On a drone's landing gear, a level cross tube carries the batteries and payload between two leaning struts. We need the joint at each end, 240 a year.

With the datum where the two axes meet:
- The strut is a 20 mm carbon tube. It runs through unbroken, 18 degrees off vertical, its top leaning toward the cross tube.
- The cross tube is also 20 mm carbon. It comes in level and ends 15.3 mm from the datum.
- The first clamp on the cross tube starts 112 mm out.

In a hard landing the cross tube presses down with up to 1.2 kN and bends the joint with about 110 N m if the strut holds it stiffly. Sideways drift adds to that. Holes in the strut must stay off its most strained sides; it bends in the plane of the two tubes. The joint is permanent and stands in rain.

Bending settles the material. The branch is 25 mm outside with a 20.2 mm bore, a section modulus of 880 mm³, so 110 N m gives about 125 MPa. Printed nylon breaks near 50 MPa. A356 aluminium, heat-treated to T6, carries it, and casting makes the 18 degree angle without cutting it from a block.

The sleeve is 26 mm outside and reaches 14 mm below and 28 mm above the crossing. The branch is 52 mm long and grips the cross tube over 37 mm. A 1 mm fillet blends the two.

Both seats are bored after casting, with 0.2 mm for adhesive. Rivets back up the bond. The two in the strut go in from the side, on its neutral axis, so their holes cut little-strained fibres. Four 2 mm holes open into the strut seat for the glue. Paint covers the outside. The bores are bare metal, which carbon corrodes in rain, so the adhesive is an epoxy with glass beads of 0.05 mm. They fit the 0.1 mm gap round each tube and hold the carbon clear of the metal. The cross tube's end meets the floor of its bore, so it is coated too. The rivets still join carbon to metal: they go in wet with adhesive, which also covers their heads and seals the glue holes and the seats' three mouths. The landing load is an estimate, so a drop test must prove the joint.

CAD program (FreeCAD, mm):

```python
"""Brace tee. The strut passes through it; the branch takes a cross tube from -y, and with it the batteries and payload."""

import math
import FreeCAD as App
import Part
from FreeCAD import Vector

RIVET_HOLE = 3.3
LEAD = 0.5  # lead-in chamfer of bores and spigots
BOND = 0.2  # play of a bonded tube seat, on the diameter; glass beads of 0.05 in the adhesive keep the carbon off the metal
ARM_Z = 628
ROOT_H = 44
PLATE_T = 3
LOWER_Z = ARM_Z - ROOT_H / 2 - PLATE_T
LEG_Y = 125.5
SPLAY = 18
LEG_D = 20
CROSS_L = 366
CROSS_Z = 379
TEE_D = 26
BRACE_BELOW = 14
BRACE_ABOVE = 28
BRACE_BRANCH = 52
BRACE_BLEND = 1  # the casting's fillet between sleeve and branch
BRACE_RIVETS = (-4, 18)
BRANCH_RIVET = 38
BRACE_RIVET_SIDE = 270  # on the strut's neutral axis, so that its holes cut little-strained fibres
GLUE_HOLES = [(x, z) for x in (-4, 4) for z in (2, 15)]
GLUE_HOLE_D = 2
SPLAY_TAN = math.tan(math.radians(SPLAY))
CROSS_Y = LEG_Y + (LOWER_Z - CROSS_Z) * SPLAY_TAN
ORIGIN = Vector(0, 0, 0)
X = Vector(1, 0, 0)
Y = Vector(0, 1, 0)
Z = Vector(0, 0, 1)

LEG_SEAT = LEG_D + BOND
BRANCH_FLOOR = CROSS_Y - CROSS_L / 2


def brace_casting():
    """The brace tee as it is cast, without its bores."""
    sleeve = Part.makeCylinder(TEE_D / 2, BRACE_BELOW + BRACE_ABOVE)
    sleeve = sleeve.translated(Vector(0, 0, -BRACE_BELOW)).rotated(ORIGIN, X, SPLAY)
    branch = Part.makeCylinder((TEE_D - 1) / 2, BRACE_BRANCH).rotated(ORIGIN, X, 90)
    tee = sleeve.fuse(branch).removeSplitter()
    # the seam between sleeve and branch is the only edge that is neither straight nor round
    seam = [e for e in tee.Edges if not isinstance(e.Curve, (Part.Line, Part.Circle))]
    return tee.makeFillet(BRACE_BLEND, seam)


def seat_bore(top, depth):
    """A tube seat with its lead-in, going down from the height top."""
    mouth = Vector(0, 0, top)
    bore = Part.makeCylinder(LEG_SEAT / 2, depth, mouth, -Z)
    lead = Part.makeCone(LEG_SEAT / 2 + LEAD, LEG_SEAT / 2, LEAD, mouth, -Z)
    return bore.fuse(lead)


tee = brace_casting()
tee = tee.cut(seat_bore(BRACE_BRANCH, BRACE_BRANCH - BRANCH_FLOOR).rotated(ORIGIN, X, 90))
tee = tee.cut(seat_bore(BRACE_ABOVE, BRACE_BELOW + BRACE_ABOVE).rotated(ORIGIN, X, SPLAY))
for z in BRACE_RIVETS:
    hole = Part.makeCylinder(RIVET_HOLE / 2, TEE_D, Vector(0, 0, z), -Y)
    tee = tee.cut(hole.rotated(ORIGIN, Z, BRACE_RIVET_SIDE).rotated(ORIGIN, X, SPLAY))
for x, z in GLUE_HOLES:
    hole = Part.makeCylinder(GLUE_HOLE_D / 2, TEE_D, Vector(x, 0, z), Y)
    tee = tee.cut(hole.rotated(ORIGIN, X, SPLAY))
tee = tee.cut(Part.makeCylinder(RIVET_HOLE / 2, TEE_D, Vector(0, -BRANCH_RIVET, 0), -Z))

result = tee
Part.show(result)
```
